A drone's electronics, about 30 g in all, must lift out of the hull as one unit through an opening 68 x 28 mm above them. The carrier stands upright on a ledge between two guides 66.8 mm apart. From a datum midway between the guides and 35.4 mm above the ledge, u runs forward and v up. The autopilot board is 62 x 40 mm and 1 mm thick, centred at v = 14, with M2 x 8 screws through 3 mm spacers on 54 x 32 mm. A speed controller of 32 x 20 mm at (-16, -21) and a power board of 28 x 26 mm at (17, -21) stick on with pads. Behind, two hook-and-loop pads, 20 x 16 mm and 2 mm thick, hold it to raised seats in the hull at u = 0, v = -13 and 23. At the autopilot's screws the hull is over 6 mm behind the carrier. Turns reach 4 g, or 1.2 N. Each of 2,000 drones a year takes one.

The load is only 1.2 N, spread over two pads and a ledge, so thin sheet is enough. Plywood 1.5 mm thick is light, takes adhesive pads and is laser-cut without tooling.

The tray is 66 x 70 mm. Its width leaves 0.4 mm at each guide and 1 mm at each end of the opening. Its height holds the autopilot above and the two power units side by side below. The corners have a 6 mm radius, which helps the tray find its way through the opening. It goes down in front of the guides, and is then pressed back between them onto its pads.

Four 2.2 mm holes take the autopilot's M2 screws. M2 nuts are 1.6 mm high, and the screws end 8 - 1 - 3 - 1.5 = 2.5 mm behind the tray. That is more than the pads' 2 mm, but the hull is over 6 mm away there, so they clear it.

Two windows of 16 x 24 mm behind the autopilot remove about a sixth of the sheet. They stand 22 mm apart, which keeps solid wood behind the upper 20 mm pad.

CAD program (build123d, mm):

```python
"""Equipment tray."""

from build123d import *

TRAY = (66, 70)
TRAY_Z = 54
TRAY_THICK = 1.5
M2_CLEAR = 2.2
AUTOPILOT_Z = 68
AUTOPILOT_HOLES = (54, 32)

with BuildPart() as tray:
    with BuildSketch():
        RectangleRounded(*TRAY, 6)
        with Locations((0, AUTOPILOT_Z - TRAY_Z)):
            with GridLocations(*AUTOPILOT_HOLES, 2, 2):
                Circle(M2_CLEAR / 2, mode=Mode.SUBTRACT)
            with GridLocations(38, 0, 2, 1):
                RectangleRounded(16, 24, 4, mode=Mode.SUBTRACT)  # lightening holes
    extrude(amount=TRAY_THICK)

result = tray.part
```
